We need to count the turns of a curtain motor's output shaft, in both directions, to within 2 mm of curtain. One turn moves the curtain 85 mm, and the shaft reaches about 350 rpm when someone pulls by hand.

Two slotted photo-interrupters hang over the shaft at 18 mm radius, 37.5 degrees apart. Take the underside of the shaft's collar as zero, up positive. Their tips are at -4.4 mm and the bottom of their slots is at +3.4 mm; the slots are 5 mm wide. The shaft is 8 mm with two flats 6 mm apart. A clutch drum turning with it has its face at -7 mm, and the counter part fills the space between drum and collar. Fixed posts leave a radius of 19.4 mm.

There is no load beyond its own inertia. 50,000 a year, dry room.

Two sensors 37.5 degrees apart read a quarter pitch out of step if the pitch is 30 degrees, since 37.5 is 1.25 pitches. That means 12 vanes, each 15 degrees wide. They give 48 edges a turn, or 85 / 48 = 1.8 mm of curtain, and the order of the edges tells the direction.

The wheel is one moulding in black acetal, which blocks the light. The vanes are 1.4 mm thick, leaving 1.8 mm to each side of the slot. They reach 6.4 mm past the sensors' tips and stop 1.4 mm short of the slot's bottom. The 1.6 mm web passes 1 mm under the tips. At 38 mm across, it clears the posts by 0.4 mm.

The 7 mm hub fills the space between drum and collar, so the wheel needs no fastener. Its bore follows the shaft's flats with 0.1 mm of play and has a lead-in at the collar end.

The model, in build123d:

```python
"""Encoder vane wheel. Z = 0 is its face on the clutch drum; the underside of the shaft's collar is at Z = 7."""

from build123d import *

DRAFT = 1
FINE_DRAFT = 0.6  # vanes
LEAD_IN = 0.4  # chamfer at the bore's mouth
SHAFT_D = 8
DRIVE_AF = 6
VANES, VANE_R, VANE_T, VANE_H, VANE_WEB, VANE_HUB_H = 12, 18, 1.4, 7.4, 1.6, 7


def double_d(diameter, across):
    with BuildSketch() as section:
        Circle(diameter / 2)
        Rectangle(2 * diameter, across, mode=Mode.INTERSECT)
    return section.sketch


def sectors(count, inner, outer, angle, start=0):
    """Evenly spaced pieces of a ring, each as wide as angle."""
    with BuildSketch() as one:
        with BuildLine():
            inside = CenterArc((0, 0), inner, -angle / 2, angle)
            outside = CenterArc((0, 0), outer, -angle / 2, angle)
            Line(inside @ 0, outside @ 0)
            Line(inside @ 1, outside @ 1)
        make_face()
    with BuildSketch() as ring:
        with PolarLocations(0, count, start):
            add(one.sketch)
    return ring.sketch


def prism(sketch, start, end, taper=0):
    """A sketch extruded from one height to another; taper is the draft by which it narrows on the way."""
    way = Vector(0, 0, 1 if end > start else -1)
    solids = []
    for face in sketch.faces():
        with BuildPart() as feature:
            extrude(face.moved(Pos(Z=start)), abs(end - start), dir=way)
            if taper:
                draft(feature.faces().filter_by(Axis.Z, reverse=True), Plane((0, 0, start), z_dir=way), taper)
        solids.append(feature.solid())
    return Part(solids)


def rod(diameter, start, end, taper=0, at=(0, 0)):
    """A round boss or core."""
    with BuildSketch() as section:
        with Locations(at):
            Circle(diameter / 2)
    return prism(section.sketch, start, end, taper)


def funnel(bore, mouth, way):
    """The lead-in of a bore of any section; way is +1 where the bore goes up from its mouth."""
    return prism(offset(bore, LEAD_IN, kind=Kind.INTERSECTION, mode=Mode.PRIVATE), mouth, mouth + way * 1.5 * LEAD_IN, 45)


with BuildPart() as wheel:
    add(rod(2 * VANE_R + VANE_T + 0.6, VANE_WEB, 0, DRAFT))
    add(rod(11.4, VANE_WEB, VANE_HUB_H, DRAFT))
    vanes = sectors(VANES, VANE_R - VANE_T / 2, VANE_R + VANE_T / 2, 180 / VANES)
    add(prism(vanes, VANE_WEB, VANE_WEB + VANE_H, FINE_DRAFT))
    bore = double_d(SHAFT_D + 0.1, DRIVE_AF + 0.1)
    extrude(bore, VANE_HUB_H, mode=Mode.SUBTRACT)
    add(funnel(bore, VANE_HUB_H, -1), mode=Mode.SUBTRACT)

result = wheel.part
```
